This piece closes the left end of a differential and carries that end in its bearing. Datum: the face that bears on the drum, positive outward.

The drum is 102 mm across there, with a 78 mm bore and six M5 screws on an 88 mm circle; their countersunk heads must end up flush. Four 8 mm planet pins, held fast in the opposite cheek, end in this one. They sit 25.625 mm from the axis, at 24.5 degrees either side of a common diameter, which also runs through two of the screws. The planets need the space from 2 mm inside the face inward. A 25 × 47 × 12 ball bearing sits from 22 to 34 mm; its inner ring's shoulder is 32 mm across. Between drum and bearing, from 7 to 19 mm, a gear turns on a parallel shaft; its teeth reach to 15.75 mm from the axis. A 16.95 mm half shaft passes through the middle, turns slowly relative to the cheek in bends, and may lie slightly out of line.

The bearing load reaches 1,050 N. Yearly need: 200.

Everything here is round about one axis except the holes, so I turn it from C45 and drill it afterwards. The bearing seat is ground to 25.015 mm, a light press fit that takes shocks without creeping.

A 77.96 mm spigot, 2 mm deep, centres the cheek in the drum. The flange is 6 mm thick, enough for countersinks 11.3 mm wide and 2.9 mm deep. A 30 mm neck reaches out to the bearing and stops against its inner ring alone. It clears the gear's teeth by 0.75 mm, and the flange clears them by 1 mm, so neither has room to grow. At the flange that neck carries 1,050 N × 22 mm = 23 N m, about 10 N/mm².

The pin holes are 8.03 mm, a sliding fit, because the pins are already held at their other end and the cheek must go on over all four.

The half shaft runs only on a 17 mm land, 14 mm long. Beyond it the bore opens to 18 mm, so a shaft slightly out of line doesn't bind.

CAD program (CadQuery, mm):

```python
"""Left cheek."""

import math
import cadquery as cq

sin = lambda a: math.sin(math.radians(a))
cos = lambda a: math.cos(math.radians(a))
SIDES = (-1, 1)  # left, right
BEARINGS = {6001: (12, 28, 8, 17.1), 6004: (20, 42, 12, 27), 6005: (25, 47, 12, 32), 6202: (15, 35, 11, 21.4)}
CAGE_PRESS = 0.015  # of the differential's bearings, which take the shocks of the axle (m5)
SLIP = 0.04
CLEAR = {3: 3.4, 4: 4.5, 5: 5.5, 6: 6.6, 8: 9, 10: 11, 12: 13}  # clearance holes
DIFF = (1.25, 17, 24)
centres = lambda stage: stage[0] * (stage[1] + stage[2]) / 2
PLANET_R = centres(DIFF)
PLANET_HALF = math.degrees(math.asin(DIFF[0] * DIFF[1] / 2 / PLANET_R))
PLANET_AT = [turn + way * PLANET_HALF for turn in (0, 180) for way in SIDES]
SPLIT_Y = 104
CASE_DEPTH = 34
FLOOR_Y = SPLIT_Y - CASE_DEPTH
DIFF_Y = 111
RING_W = 38
RING_D = 102
RING_BORE = 78
CHEEK_T = 6
CHEEK_SPIGOT = 2
CAGE_PCD = 88
CAGE_SCREWS = 6
PIN_D = 8
SHAFT_IN_D = 17


def polar(r, angle, centre=(0, 0)):
    return centre[0] + r * cos(angle), centre[1] + r * sin(angle)


def ring_of(d, count, first=0):
    return [polar(d / 2, first + 360 * k / count) for k in range(count)]


def steps(*rows, edge=0.5):
    """Half the section of a solid turned piece from rows (diameter, from, to), with both ends chamfered."""
    points = [p for d, a, b in rows for p in ((d / 2, a), (d / 2, b))]
    (r0, z0), (r1, z1) = points[0], points[-1]
    ends = [(r0 - edge, z0), (r0, z0 + edge), *points[1:-1], (r1, z1 - edge), (r1 - edge, z1)]
    return cq.Workplane("XZ").polyline([(0, z0), *ends, (0, z1)]).close()


def bore(*rows, edge=0.5):
    """Half the section of a through bore from rows (diameter, from, to), with a lead-in at both mouths."""
    points = [p for d, a, b in rows for p in ((d / 2, a), (d / 2, b))]
    (r0, z0), (r1, z1) = points[0], points[-1]
    ends = [(r0 + edge, z0), (r0, z0 + edge), *points[1:-1], (r1, z1 - edge), (r1 + edge, z1)]
    return cq.Workplane("XZ").polyline([(0, z0), *ends, (0, z1)]).close()


CAGE_HOLES = ring_of(CAGE_PCD, CAGE_SCREWS)
PIN_HOLES = [polar(PLANET_R, a) for a in PLANET_AT]
CAGE_JOURNAL = BEARINGS[6005][0] + CAGE_PRESS
CAGE_JOURNAL_L = BEARINGS[6005][2]
PIN_SLIP = PIN_D + 0.03
CHEEK_LAND = 12


def cage_cheek(to_floor):
    """The origin is on the face that bears on the drum. The half shaft runs on a short land, so it may lie a little out of line."""
    top = to_floor + CAGE_JOURNAL_L
    body = steps(
        (RING_BORE - SLIP, -CHEEK_SPIGOT, 0),
        (RING_D, 0, CHEEK_T),
        (30, CHEEK_T, to_floor),
        (CAGE_JOURNAL, to_floor, top),
    ).revolve(360, (0, 0), (0, 1))
    shaft = bore(
        (SHAFT_IN_D, -CHEEK_SPIGOT, CHEEK_LAND),
        (SHAFT_IN_D + 1, CHEEK_LAND + 1, top),
    ).revolve(360, (0, 0), (0, 1))
    return body.cut(shaft)


COUNTERSINK_D = 11.3

flange = cq.Workplane("XY", origin=(0, 0, CHEEK_T))

result = (
    cage_cheek(DIFF_Y - RING_W / 2 - FLOOR_Y)
    .copyWorkplane(flange)
    .pushPoints(PIN_HOLES)
    .hole(PIN_SLIP)
    .copyWorkplane(flange)
    .pushPoints(CAGE_HOLES)
    .cskHole(CLEAR[5], COUNTERSINK_D, 90)
)
```
